Design the metal core of a crawler wheel, on which our moulder forms the rubber tyre. Datum: the wheel's inner face, with z pointing outward.

The tyre is 135 mm across and 28 mm wide. It keeps its full diameter to z 7, then curves in to 82 mm at z 28.

The core mounts on a flange 53.97 mm across, whose face ends at z 4. The flange has four M4 threads on a 20 mm radius. An M6 x 25 bolt with a washer of 13.5 x 2 mm runs through the centre into the axle, whose end face is at z −5.

The wheel passes 6 N m and scrapes along pipe walls, so no screw head may stand beyond z 29. We need 600 a year.

The tyre tapers outward, so the core does too. Its rim is 108 mm across for the first 10 mm, then a cone down to 82 mm at z 24. That leaves 13.5 mm of rubber under the crown. The flat band alone has 3,400 mm² for the bond, and 6 N m shears it by only 0.03 MPa.

It is turned from aluminium 6061-T6 and anodised dark. The rim ends at z 28.5, 0.5 mm beyond the rubber, which gives the mould a metal edge to close on.

A 54 mm recess, 4 mm deep, centres the hub on its flange. The web behind it is 6 mm thick, from z 4 to 10, so the M6 bolt reaches 8 mm into the axle. Outside the web a dish 18.5 mm deep hides all the screw heads from the pipe wall.

CAD program (FreeCAD, mm):

```python
"""Hub."""

import math
import FreeCAD as App
import Part
from FreeCAD import Vector

Z = Vector(0, 0, 1)
CLEAR = {1.6: 1.8, 2: 2.2, 2.5: 2.9, 3: 3.4, 4: 4.5, 6: 6.6}
RIM_R, RIM_FLAT, RIM_LIP_R, RIM_LIP_Z, HUB_W = 54, 10, 41, 24, 28.5  # the rim under the rubber
RIM = [(RIM_R, 0), (RIM_R, RIM_FLAT), (RIM_LIP_R, RIM_LIP_Z)]
HUB_RECESS, HUB_WEB, DISH_R = 4, 6, (31, 36)  # the recess is in the inner face, the dish in the outer
FLANGE_D = 54
HUB_BOLTS = [(20 * math.cos(a), 20 * math.sin(a)) for a in map(math.radians, range(45, 360, 90))]


def rims(shape, *rings):
    """The round edges about Z with these (diameter, height)."""
    circles = [e for e in shape.Edges if isinstance(e.Curve, Part.Circle)]
    return [e for e in circles for d, z in rings if abs(2 * e.Curve.Radius - d) < 1e-4 and (e.Curve.Center - Z * z).Length < 1e-4]


def holes(shape, points, d, depth):
    return shape.cut([Part.makeCylinder(d / 2, depth, Vector(*p), -Z) for p in points])


web = HUB_RECESS + HUB_WEB
profile = [(0, HUB_RECESS), (FLANGE_D / 2, HUB_RECESS), (FLANGE_D / 2, 0), *RIM, (RIM_LIP_R, HUB_W), (DISH_R[1], HUB_W), (DISH_R[0], web), (0, web)]
wire = Part.makePolygon([Vector(x, 0, z) for x, z in profile + profile[:1]])
hub = Part.Face(wire).revolve(Vector(0, 0, 0), Z, 360)
hub = hub.makeFillet(3, rims(hub, (2 * DISH_R[0], web)))
hub = hub.makeChamfer(0.5, rims(hub, (FLANGE_D, 0)))
hub = holes(hub, [(0, 0, web)], CLEAR[6], HUB_WEB)
hub = holes(hub, [(x, y, web) for x, y in HUB_BOLTS], CLEAR[4], HUB_WEB)

result = hub
Part.show(result)
```
